The rubber seal of a 20 mm linear bearing is too soft to stay flat and round by itself. This part stiffens it from the inner side.

- Rubber is moulded onto it and must bond. The rubber body is 1.1 mm thick and 29.4 mm across.
- On the inner face the rubber ends at a diameter of 21.2 mm, where the wiping lip begins. The lip must stay free to flex.
- The rubber's rim is squeezed as it snaps through a 28.5 mm mouth, so it needs soft width outside this part.
- The inner face seats on a split steel ring with a bore of 24.6 mm.
- Loads are only those of pressing the seal in and prising it out.
- Grease inside, damp air outside.
- Yearly need: 100,000, two per bearing.

A flat ring is enough, and at 100,000 a year a compound die pierces and blanks it in one stroke. DC01 strip 0.3 mm thick leaves 0.8 mm of the rubber's thickness above it. Tumbling takes off the burr, and phosphating gives a key for the bonding agent. That is put on and dried before moulding, as the rubber would not hold on the phosphate alone.

The outside is 27 mm. That overlaps the split ring by 1.2 mm a side for a firm seat, and leaves 1.2 mm of rubber round the rim to give way in the mouth.

The bore is 22.5 mm. It stops 0.65 mm short of the rubber's inner edge, so the lip can flex, and it stays 1.25 mm clear of the shaft.

The part in build123d (millimetres):

```python
"""Seal washer."""

from build123d import *

WASHER_D = 27
WASHER_BORE = 22.5
WASHER_T = 0.3

with BuildPart() as washer:
    with BuildSketch():
        Circle(WASHER_D / 2)
        Circle(WASHER_BORE / 2, mode=Mode.SUBTRACT)
    extrude(amount=WASHER_T)

result = washer.part
```
